When a laboratory vacuum pump is stored, its open inlet must be covered against dust and damp.

- Datum: the top end of an upright hose nipple, heights measured from it.
- Nipple: 25.4 outside, about 22 bore, with three barbs 27 across whose lower edges lie 7, 14 and 21 below the top.
- The cap is pushed on and pulled off by hand, with no tool, and must not fall off when the pump is carried.
- Oil film on the nipple; rooms from 5 to 40 °C.
- An exhaust housing stands 21 mm from the nipple's axis on one side.
- It need not hold a vacuum.

One per pump, 5,000 a year.

Grip without a tool means a stretchy sleeve, and the oil on the nipple points to nitrile rubber, moulded in one piece.

The bore is 26.2 mm. The 27 mm barbs stretch it by 3%, enough to hold and still easy to pull, while the 25.4 mm necks below them pass freely. The sleeve is 24 mm long, so it covers all three barbs.

The wall is 1.2 mm and thickens to 2.2 mm at the mouth, the edge that is stretched first and that fingers push against. At 15.3 mm radius the mouth stays clear of the exhaust housing.

Inside, a narrow shoulder rests on the nipple's end and sets the depth. The 2 mm crown rises above it in a shallow dome with rounded edges. The bore has no undercut, so the cap strips easily from its core.

The model, in CadQuery:

```python
"""Inlet cap."""

import cadquery as cq

BARB_D = 27
CAP_H, CAP_WALL = 24, 1.2


def turned(*profile):
    """A profile of (radius, z) revolved about z."""
    return cq.Workplane("XZ").polyline(profile).close().revolve(360, (0, 0, 0), (0, 1, 0))


r = BARB_D / 2 - 0.4  # stretched over the barbs
cap = turned((0, 3), (6, 3), (r - 2, 0), (r - 0.5, 0), (r, -2), (r, -CAP_H), (r + CAP_WALL + 1, -CAP_H),
             (r + CAP_WALL, 12 - CAP_H), (r + CAP_WALL, 1.5), (6.5, 5), (0, 5))
cap = cap.edges("%CIRCLE").filter(lambda e: e.Center().z > 1).fillet(3)

result = cap
```
